Body of a recessed 230 V camper inlet; rain, IP44; 40,000 a year. Origin: flange's front centre, y up, z outward, mm.
- Wall: 100 hole, top notch 38 wide to radius 62.5; 3.5 countersunk screws, radius 59.5, −35, 45, 135, 215°.
- Gasket: 3 foam between flange and wall, to radius 68; top notch 38 wide to radius 62.
- Plug insert: 52 collar on z −27.5, centre y −16.5; 39.6 spigot, 4.4 slots at 30 and 150°; clamped over 2.
- Terminal cover: below y 11.5, z −29.5 to −87, sides ±43.6; 3.5 screws, radius 36, at −38 and 218°.
- Coupler's lid: 55 wide, above cover.
- Catch: 2.9 screws at x ±5.6, y 17.3, z −78.5; 150 N outward.
- Lever: x −36 to −26.5; pivot 3, knurled end 3.5, at y 9.5, z −21.5; 168 N down. Arm stops at y 28.5, z −69. Spring: 6 across, x −36, y −0.5.
- Flap: 3.8 axle, y 55.5, 35 long.
- Trim ring: hooks at radius 56, at 6, 58, −50° and mirrored.

The cup closes off live terminals and has many seats facing both ways, so it is injection moulded in flame-retardant PA6. Walls are 2 mm, and the flange is hollow with 1.2 mm ribs, which avoids thick sections.

The body is 99 mm across for the 100 mm hole. Behind the insert's floor it becomes a closed pocket for the lid. Draft of 0.6° makes the cup's lower side and the pocket's floor fall outward, so water runs out. The catch's bosses are blind, so its screws make no leak. An eave along each side of the pocket sheds water over the cover's edge.

Two lugs and a boss in the side wall carry the pivot. The boss grips the pivot's knurl, and a rib under the pocket's roof stops the lever. A peg centres the spring.

Six barbed tabs hold the trim ring. The flap's axle sits between two cheeks, with a spring tongue, over a pocket 37.2 mm wide outside that passes the notch. The axle's seats are 4 mm wide and 35.2 mm long at the bottom and widen outward with their draft, so the 3.8 mm axle, 35 mm long, turns freely. Seats only 3.8 mm wide at the cheeks' top would narrow to 3.6 mm at the bottom, 0.2 mm too little, and jam it. Slides form the barbs and the pivot's hole.

The model, in CadQuery:

```python
"""Cup."""

import cadquery as cq
from math import cos, radians, sin, tan

WALL, DRAFT, CORNER_R = 2, 0.6, 0.8
SLOPE = tan(radians(DRAFT))
PILOT = 2.3
BOSS_D = 6.2
BIG_PILOT = 2.8
BIG_BOSS_D = 7.6
FLANGE_R, FACE_R, BEVEL_Z, FLANGE_BACK = 67, 65, -3, -4.5
MOUTH_R, RIM_R, RIM_H, FLARE_Z = 49.5, 54, 1.2, -2.5
RING_RIB_R, RIB = 58, 1.2
RIB_ANGLES = (-70, -10, 20, 68, 112, 160, 190, 250)
HOLE_CIRCLE, HOLE_D, SINK_D = 119, 3.9, 9  # for 3.5 countersunk wall screws
HOLE_ANGLES = (-35, 45, 135, 215)
TAB_R, TAB_H, BARB_R, BARB_Z = 51.6, 5.5, 56.3, 2.2  # clips for the trim ring
TABS = [(6, 16, 6), (61.5, 19, 58), (-48, 24, -50)]  # on the right: middle, span, middle of the barb
TABS += [(180 - middle, span, 180 - barb) for middle, span, barb in TABS]
BARB_SPAN, LAND_SPAN = 9, 11
LIP_R, LIP_H, LIP_SPAN = 52, 8.5, 30
HINGE_W, HINGE_FLOOR, HINGE_BACK = 33.2, 49.2, -17.5
HINGE_R, HINGE_KNEE_R, HINGE_BACK_R, SEAL_LAND_SPAN = 63.7, 60, 58.5, 42  # its roof at the flange's face, at the flange's back and at its end
CHEEK_T, CHEEK_H, CHEEK_TOP, AXLE_Y, AXLE_D = 2.4, 6.3, 61.7, 55.5, 3.8
TONGUE_W, TONGUE_T, TONGUE_Y, TONGUE_TIP = 19, 2.6, 54.4, 3.8
BODY_R = 49.5  # passes the 100 wall hole, which takes a notch 38 wide and 12.5 high at the top for the hinge pocket
FLOOR_Z, BACK_Z = -27.5, -87
FLOOR_BACK = FLOOR_Z - WALL
SIDE, TOP, SEAM = 43.6, 46.4, 11.5  # flats behind the floor
BOTTOM = -45
EAVE_W, EAVE_TOP, EAVE_TIP, EAVE_LOW = 2.5, 17, 13, 10.8  # the pocket's side rib, which sheds water over the cover's edge
LAP_H, LAP_PLAY = 3, 0.2  # lips inside the cover
COVER_SCREW_R = 36
BOSS_L = 12
COVER_SCREW_ANGLES = (-38, 218)
SHROUD_Y = -16.5
COLLAR_T = 3.5
TOOTH_Z = FLOOR_Z + COLLAR_T - 41
SHANK_L = 13.5
CATCH_SCREW_X = 5.6
CATCH_SCREW_H = 3.4
SPIGOT_D = 40
BREAK = 0.3
LEVER_X = -36
LEVER_W = 9.5
LEVER_SWING = 13
PIVOT_X, PIVOT_Y, PIVOT_Z, PIVOT_D, PIVOT_L = -46.5, 9.5, -21.5, 3, 22.3  # from under its head
PIVOT_HEAD_D = 5.5
KNURL_D = 3.5
KNURL_L = 4
LUG_W, LUG_T, PLAY, STOP_T = 7, 3.2, 0.3, 2.4
ARM_L = 50.5
ARM_T = 4
ARM_END = 7.8
TAIL_L = 10
PEG_D = 3.8
NOTCH_R = HINGE_KNEE_R + WALL


def polar(r, angle):
    return r * cos(radians(angle)), r * sin(radians(angle))


def prism(points, z0, z1, angle=DRAFT):
    """The convex section at z0, narrowing by its draft toward z1."""
    return cq.Workplane(origin=(0, 0, z0)).polyline(points).close().extrude(z1 - z0, taper=angle)


def post(d, z0, z1, angle=DRAFT):
    """A round boss or core pin, d across at z0, narrowing toward z1."""
    return turned([(0, z0), (d / 2, z0), (d / 2 - abs(z1 - z0) * tan(radians(angle)), z1), (0, z1)])


def pad(x0, x1, y0, y1, z0, z1, angle=DRAFT):
    """A rectangular rib or core, narrowing from z0 toward z1."""
    return prism([(x0, y0), (x1, y0), (x1, y1), (x0, y1)], z0, z1, angle)


def turned(profile, middle=180, span=360):
    """A profile of (r, z) revolved about z."""
    ring = cq.Workplane("XZ").polyline(profile).close().revolve(span, (0, 0, 0), (0, 1, 0))
    return ring.rotate((0, 0, 0), (0, 0, 1), middle - span / 2)


def tab(r, middle, span, high):
    """A piece of ring that stands on the rim."""
    lean = (high + 1) * tan(radians(1))
    ring = turned([(r, -1), (RIM_R + 0.2, -1), (RIM_R + 0.2 - lean, high), (r + lean, high)])
    return ring.intersect(prism([(0, 0), *[polar(FLANGE_R, middle + k * span / 2) for k in (-1, 1)]], -1, high, 1))


def body_r(z):
    return BODY_R + (z + WALL) * SLOPE


def pocket_floor(z):
    return SEAM + WALL + (FLOOR_BACK - z) * SLOPE


def rear_body(inset, y0, y1, z0, z1, r=0):
    """The round body with flat sides between y0 and y1, set in by inset, with its rear edges rounded by r."""
    grow = (z0 - FLOOR_BACK) * SLOPE - inset
    body = post(2 * (body_r(z0) - inset), z0, z1).intersect(pad(-SIDE - grow, SIDE + grow, y0 - grow, y1 + grow, z0, z1))
    return body.edges("<Z").fillet(r) if r else body


def hinge_room(grow, z0):
    """The pocket of the flap's hinge from z0 back, under its sloping roof, grown all round."""
    back = HINGE_BACK - grow
    roof = turned([(0, LIP_H), (HINGE_R + grow, LIP_H), (HINGE_R + grow, -0.3), (HINGE_KNEE_R + grow, FLANGE_BACK),
                   (HINGE_BACK_R + 0.7 * grow, back), (0, back)])
    return roof.intersect(pad(-HINGE_W / 2 - grow, HINGE_W / 2 + grow, HINGE_FLOOR - 2 * grow, FLANGE_R, z0, back))


def catch_screws():
    """On the faces of their bosses."""
    return [(x, pocket_floor(TOOTH_Z) + CATCH_SCREW_H, TOOTH_Z - SHANK_L) for x in (-CATCH_SCREW_X, CATCH_SCREW_X)]


def wall_holes():
    return [polar(HOLE_CIRCLE / 2, a) for a in HOLE_ANGLES]


def pivot_hole():
    """Sunk for the pivot's head, tight on its knurl and free on its shank."""
    head, tight, free, end = PIVOT_HEAD_D / 2 + 0.15, KNURL_D / 2 - 0.05, PIVOT_D / 2 + 0.075, PIVOT_L + PLAY
    hole = turned([(0, -10), (head, -10), (head, 0), (tight + BREAK, 0), (tight, BREAK), (tight, KNURL_L + 1), (free, KNURL_L + 1), (free, end), (0, end)])
    return hole.rotate((0, 0, 0), (0, 1, 0), 90).translate((PIVOT_X, PIVOT_Y, PIVOT_Z))


# Flange, hollow and ribbed behind, and the round well
inner_r = body_r(FLOOR_Z) - WALL
cup = turned([(0, FLOOR_Z), (inner_r, FLOOR_Z), (body_r(FLARE_Z) - WALL, FLARE_Z), (MOUTH_R, RIM_H), (RIM_R - 0.7, RIM_H),
              (RIM_R, 0), (FACE_R, 0), (FLANGE_R, BEVEL_Z), (FLANGE_R - 0.1, FLANGE_BACK), (FLANGE_R - 1.5, FLANGE_BACK),
              (FACE_R - 0.7, -WALL), (BODY_R, -WALL), (body_r(FLOOR_BACK), FLOOR_BACK), (0, FLOOR_BACK)])
cup = cup.edges(cq.selectors.NearestToPointSelector((0, 0, FLOOR_Z))).fillet(1)
cup = cup.union(turned([(RING_RIB_R - RIB / 2, -WALL), (RING_RIB_R + RIB / 2, -WALL), (RING_RIB_R + RIB / 2 - 0.1, FLANGE_BACK), (RING_RIB_R - RIB / 2 + 0.1, FLANGE_BACK)]))
rib = pad(BODY_R - 1, FLANGE_R - 1, -RIB / 2, RIB / 2, -WALL, FLANGE_BACK + 0.5)
for a in RIB_ANGLES:
    cup = cup.union(rib.rotate((0, 0, 0), (0, 0, 1), a))

# Closed pocket for the coupler's lid, with an eave along each side
cup = cup.union(rear_body(0, SEAM, TOP, FLOOR_BACK, BACK_Z, CORNER_R))
eave = prism([(SIDE - WALL, SEAM), (SIDE + EAVE_W, SEAM), (SIDE + EAVE_W, EAVE_TIP), (SIDE - WALL, EAVE_TOP)], FLOOR_BACK, BACK_Z + CORNER_R)
eave = eave.union(pad(SIDE + LAP_PLAY, SIDE + EAVE_W, EAVE_LOW, EAVE_TIP, FLOOR_BACK, BACK_Z + CORNER_R))
cup = cup.union(eave).union(eave.mirror("YZ"))
cup = cup.cut(rear_body(WALL, SEAM, TOP, FLOOR_Z + 2, BACK_Z + WALL, CORNER_R))

# Blind bosses of the catch
depth = BACK_Z - TOOTH_Z + SHANK_L
for place in catch_screws():
    cup = cup.union(post(BOSS_D, depth + 1, 0).translate(place))
    cup = cup.union(pad(-WALL, WALL, -CATCH_SCREW_H - 0.5, 0, depth + 1, 0).translate(place))
for place in catch_screws():
    cup = cup.cut(post(PILOT, 0, depth + 0.7 * WALL).translate(place))

# Keyed hole for the shroud, and the lips and bosses that hold the cover
spigot = cq.Workplane(origin=(0, SHROUD_Y, FLOOR_Z))
cup = cup.cut(spigot.circle(SPIGOT_D / 2).extrude(-WALL))
cup = cup.union(spigot.polarArray(SPIGOT_D / 2, 30, 120, 2).rect(3.4, 4).extrude(-WALL))
lips = rear_body(WALL + LAP_PLAY, BOTTOM, SEAM + 1, FLOOR_BACK, FLOOR_BACK - LAP_H)
cup = cup.union(lips.cut(rear_body(WALL + 1.5, BOTTOM, TOP, FLOOR_BACK, FLOOR_BACK - LAP_H)))
lap = pad(SIDE - 2 * WALL - LAP_PLAY, SIDE - WALL - LAP_PLAY, SEAM - LAP_H, SEAM + WALL, FLOOR_BACK, BACK_Z + WALL + 1)
cup = cup.union(lap).union(lap.mirror("YZ"))
for a in COVER_SCREW_ANGLES:
    place = (*polar(COVER_SCREW_R, a), 0)
    cup = cup.union(post(BIG_BOSS_D, FLOOR_BACK, FLOOR_BACK - BOSS_L).translate(place))
    cup = cup.cut(post(BIG_PILOT, FLOOR_BACK - BOSS_L, FLOOR_BACK).translate(place))

# Lugs of the lever, boss of its pivot, rib that stops its arm and peg of its spring
for x, t in ((LEVER_X - PLAY - LUG_T, LUG_T), (LEVER_X + LEVER_W + PLAY, LUG_T + 0.4)):
    cup = cup.union(pad(x, x + t, PIVOT_Y - LUG_W / 2, PIVOT_Y + LUG_W / 2, FLOOR_Z, PIVOT_Z + LUG_W / 2))
half = LUG_W / 2 + 0.5
pivot_boss = pad(-BODY_R, PIVOT_X + KNURL_L, PIVOT_Y - half, PIVOT_Y + half, FLOOR_Z - 1, PIVOT_Z + half)
cup = cup.union(pivot_boss.intersect(post(2 * BODY_R - WALL, 0, FLOOR_BACK)))
cup = cup.cut(pivot_hole())
swing = radians(LEVER_SWING)
tip_y = PIVOT_Y + ARM_END * cos(swing) + ARM_L * sin(swing)
tip_z = PIVOT_Z + ARM_END * sin(swing) - ARM_L * cos(swing)
root = BACK_Z + 1
x = LEVER_X + (ARM_T - STOP_T) / 2
stop = pad(x, x + STOP_T, tip_y - (tip_z - root) * SLOPE, TOP, root, tip_z + 6)
cup = cup.union(stop.intersect(rear_body(WALL / 2, SEAM, TOP, FLOOR_BACK, BACK_Z)))
cup = cup.union(post(PEG_D, FLOOR_Z, FLOOR_Z + 2.5, 5).translate((LEVER_X, PIVOT_Y - TAIL_L, 0)))

# Clip tabs, with a flat land before each corner barb, and the lower lip
land = [(RIM_R - 1, -0.5), (FACE_R, -0.5), (FACE_R - 0.1, 0.15), (RIM_R - 1, 0.35)]
barb = [(RIM_R - 1, BARB_Z), (BARB_R, BARB_Z + 0.1), (BARB_R - 0.1, BARB_Z + 1.2), (RIM_R - 1, TAB_H - 0.5)]
for middle, span, at in TABS:
    if abs(sin(radians(at))) > 0.5:
        cup = cup.union(turned(land, at, LAND_SPAN))
    cup = cup.union(tab(TAB_R, middle, span, TAB_H)).union(turned(barb, at, BARB_SPAN))
cup = cup.union(tab(LIP_R, 270, LIP_SPAN, LIP_H))

# Hinge pocket with a flat land for the gasket above it, cheeks with the seats of the flap's axle, and the spring tongue
cup = cup.union(turned([(NOTCH_R - 1, -1), (FACE_R, -1), (FLANGE_R - 1, FLANGE_BACK), (NOTCH_R - 0.9, FLANGE_BACK)], 90, SEAL_LAND_SPAN))
housing = hinge_room(WALL, -WALL).edges("<Z").fillet(2.5)
cup = cup.union(housing.cut(post(2 * BODY_R - WALL, 0, FLOOR_Z)))
cheek = pad(HINGE_W / 2 - 1, HINGE_W / 2 + CHEEK_T, MOUTH_R, CHEEK_TOP, -1, CHEEK_H)
cheek = cheek.faces(">Z").edges(">Y").chamfer(CHEEK_H - 0.3)
cup = cup.union(cheek).union(cheek.mirror("YZ"))
cup = cup.union(pad(-HINGE_W / 2, HINGE_W / 2, BODY_R - WALL - 0.2, MOUTH_R + 1, FLARE_Z, RIM_H + 0.3))
cup = cup.cut(hinge_room(0, LIP_H))
lean = (LIP_H + 2) * SLOPE  # added on each side, so that the axle still has play at the seats' narrow bottom
x, y = HINGE_W / 2 + 1 + lean, AXLE_D / 2 + 0.1 + lean
seat = pad(-x, x, AXLE_Y - y, AXLE_Y + y, LIP_H, -2)
cup = cup.cut(seat.faces("<Z").edges("|X").fillet(1.6))
tongue = pad(-TONGUE_W / 2, TONGUE_W / 2, TONGUE_Y - TONGUE_T / 2, TONGUE_Y + TONGUE_T / 2, HINGE_BACK, TONGUE_TIP)
cup = cup.union(tongue.faces(">Z").edges(">Y").chamfer(1.2))

# Countersunk holes for the wall screws
for x, y in wall_holes():
    cup = cup.union(post(SINK_D, -WALL, FLANGE_BACK, 2).translate((x, y, 0)))
cup = cup.copyWorkplane(cq.Workplane("XY")).pushPoints(wall_holes()).cskHole(HOLE_D, SINK_D, 80)

result = cup
```
